Needed: 200 output shafts a year for a worm gearbox, each of which slides over a machine's 30 mm shaft and drives it through an 8 mm key. All heights are from the middle of the worm wheel.

The wheel has a 48 mm bore, a hub from −18 to 18 and a 10 × 8 × 32 mm key. Two ball bearings of 45 mm bore stand at −48 to −32 and at 42 to 58. A loose spacer fills the gap between the lower bearing and the wheel. Lip seals for a 45 mm shaft run at −58.5 to −50.5 and at 64 to 72. The gearbox ends at −60 and 73. Torque peaks at 160 N m at 4 rpm, with 2 kN of side load at 70, and wheel and spacer go on from below. The machine's shaft must still slide in after the wheel has been fitted tightly.

The shaft is a thick tube with several close seats, so I turn it from 42CrMo4 tube, cut the keyways and grind the journals, seal tracks and bore.

The wheel seat is 48.06 mm, a shrink fit in the 48 mm bore, with the key as well. A 54 mm collar stands between wheel and upper bearing and locates both. The seat stops 1 mm short of the hub's lower end, so that the spacer presses on the wheel and not on the shaft.

Shrinking closes the bore a little. I relieve it to 31 mm from −25 to 35, and the machine's shaft bears on the two 30 mm lands at the ends.

The seal tracks are 0.1 mm under size, so the bearings slide over without scoring them. The two keyways lie on opposite sides; 3.5 mm of steel remains under the wheel's key. Outside the bore keyway's corners, 37.5 to 44.9 mm, 160 N m gives 18 MPa of shear and the side load 9 MPa of bending.

CAD program (build123d, mm):

```python
"""Hollow shaft."""

import math
from build123d import *

AXIS_Z = 60  # from the gearbox's lower end up to the middle of the worm wheel, which is z = 0 here
EDGE, LEAD_IN = 0.5, 1  # chamfers
JOURNAL = 0.01  # k6 under a bearing's inner ring
TRACK = 0.1  # a seal's track is h11, so that the bearing slides over it without scoring it
BEARINGS = {
    "6009": (45, 75, 16), "7203": (17, 40, 12), "7202": (15, 35, 11), "6005": (25, 47, 12), "6004": (20, 42, 12), "6003": (17, 35, 10), "6201": (12, 32, 10)}
KEYS = {10: (3, 3, 8, 1.8, 1.4), 11: (4, 4, 16, 2.5, 1.8), 15: (5, 5, 10, 3, 2.3), 30: (8, 7, 0, 4, 3.3), 48: (10, 8, 32, 5, 3.3)}
BOSS_TOP = 56
LOWER_BEARING_Z = -48
UPPER_BEARING_Z = 42
SHAFT_D = 45
OUTPUT_BORE = 30
FLANGE_T = 14
FLANGE_PILOT_H = 3
OUTPUT_BEARING_W = BEARINGS["6009"][2]
FLANGE_TOP = FLANGE_T + FLANGE_PILOT_H
WHEEL_BORE = 48
WHEEL_HUB = 18
COLLAR_D = 54
SHAFT_ENDS = (0.5 - AXIS_Z, BOSS_TOP + FLANGE_TOP)
UPPER_BEARING_END = UPPER_BEARING_Z + OUTPUT_BEARING_W
SHAFT_OUTSIDE = [
    (SHAFT_D - TRACK, SHAFT_ENDS[0], LOWER_BEARING_Z, LEAD_IN, 0), (SHAFT_D + JOURNAL, LOWER_BEARING_Z, 1 - WHEEL_HUB), (WHEEL_BORE + 0.06, 1 - WHEEL_HUB, WHEEL_HUB),
    (COLLAR_D, WHEEL_HUB, UPPER_BEARING_Z), (SHAFT_D + JOURNAL, UPPER_BEARING_Z, UPPER_BEARING_END), (SHAFT_D - TRACK, UPPER_BEARING_END, SHAFT_ENDS[1], 0, LEAD_IN)]
SHAFT_INSIDE = [(OUTPUT_BORE, *SHAFT_ENDS, LEAD_IN, LEAD_IN)]
BORE_RELIEF_D, BORE_RELIEF, BORE_RAMP = 31, (-25, 35), 2
WHEEL_KEY_AT = 0.5


def polar(r, angle):
    return r * math.cos(math.radians(angle)), r * math.sin(math.radians(angle))


def contour(steps, inside=False):
    """The corners (r, z) of a turned outside or bore, with a chamfer on each edge that stands out."""
    side, points = -1 if inside else 1, []
    for k, (d, z0, z1, *chamfers) in enumerate(steps):
        rises = [side * (d - steps[n][0]) / 2 if 0 <= n < len(steps) else math.inf for n in (k - 1, k + 1)]
        c0, c1 = (max(min(c, rise), 0) for c, rise in zip(chamfers or (EDGE, EDGE), rises))
        for point in (d / 2 - side * c0, z0), (d / 2, z0 + c0), (d / 2, z1 - c1), (d / 2 - side * c1, z1):
            if not points or math.dist(point, points[-1]) > 1e-6:
                points.append(point)
    return points


def bore_contour(outside, inside):
    """The same for the bore of a piece; where it is solid, the contour runs along the axis."""
    z0, z1 = outside[0][1], outside[-1][2]
    if not inside:
        return [(0, z0), (0, z1)]
    before = [(0, z0, inside[0][1], 0, 0)] if inside[0][1] > z0 else []
    after = [(0, inside[-1][2], z1, 0, 0)] if inside[-1][2] < z1 else []
    return contour([*before, *inside, *after], inside=True)


def half_section(outside, inside=(), grooves=(), bore_grooves=()):
    with BuildSketch(Plane.XZ, mode=Mode.PRIVATE) as section:
        with BuildLine():
            Polyline(*contour(outside), *reversed(bore_contour(outside, inside)), close=True)
        make_face()
        for floor, z, width in grooves:
            with Locations((floor / 2, z)):
                Rectangle(10, width, align=(Align.MIN, Align.MIN), mode=Mode.SUBTRACT)
        for floor, z, width in bore_grooves:
            with Locations((0, z)):
                Rectangle(floor / 2, width, align=(Align.MIN, Align.MIN), mode=Mode.SUBTRACT)
    return section.sketch


def outline(points, plane=Plane.XZ):
    with BuildSketch(plane, mode=Mode.PRIVATE) as sketch:
        with BuildLine():
            Polyline(*points, close=True)
        make_face()
    return sketch.sketch


def hub_keyway(d, z=0):
    """The keyway of a hub on a shaft d."""
    width, *_, depth = KEYS[d]
    with BuildSketch(Plane.XY.offset(z), mode=Mode.PRIVATE) as keyway:
        Rectangle(d / 2 + depth, width, align=(Align.MIN, Align.CENTER))
    return keyway.sketch


def key_seat(d, z, angle=0):
    """The floor of the keyway in a shaft d: x along the shaft, z outward."""
    return Plane(origin=(*polar(d / 2 - KEYS[d][3], angle), z), x_dir=(0, 0, 1), z_dir=(*polar(1, angle), 0))


def shaft_keyway(d, z, angle=0):
    with BuildSketch(key_seat(d, z, angle), mode=Mode.PRIVATE) as keyway:
        SlotOverall(KEYS[d][2], KEYS[d][0])
    return keyway.sketch


low, high = BORE_RELIEF
with BuildPart() as shaft:
    revolve(half_section(SHAFT_OUTSIDE, SHAFT_INSIDE), Axis.Z)
    relief = [(0, low), (OUTPUT_BORE / 2, low), (BORE_RELIEF_D / 2, low + BORE_RAMP), (BORE_RELIEF_D / 2, high - BORE_RAMP), (OUTPUT_BORE / 2, high), (0, high)]
    revolve(outline(relief), Axis.Z, mode=Mode.SUBTRACT)
    extrude(hub_keyway(OUTPUT_BORE, SHAFT_ENDS[0]), amount=SHAFT_ENDS[1] - SHAFT_ENDS[0], mode=Mode.SUBTRACT)
    extrude(shaft_keyway(WHEEL_BORE, WHEEL_KEY_AT, 180), amount=10, mode=Mode.SUBTRACT)

result = shaft.part
```
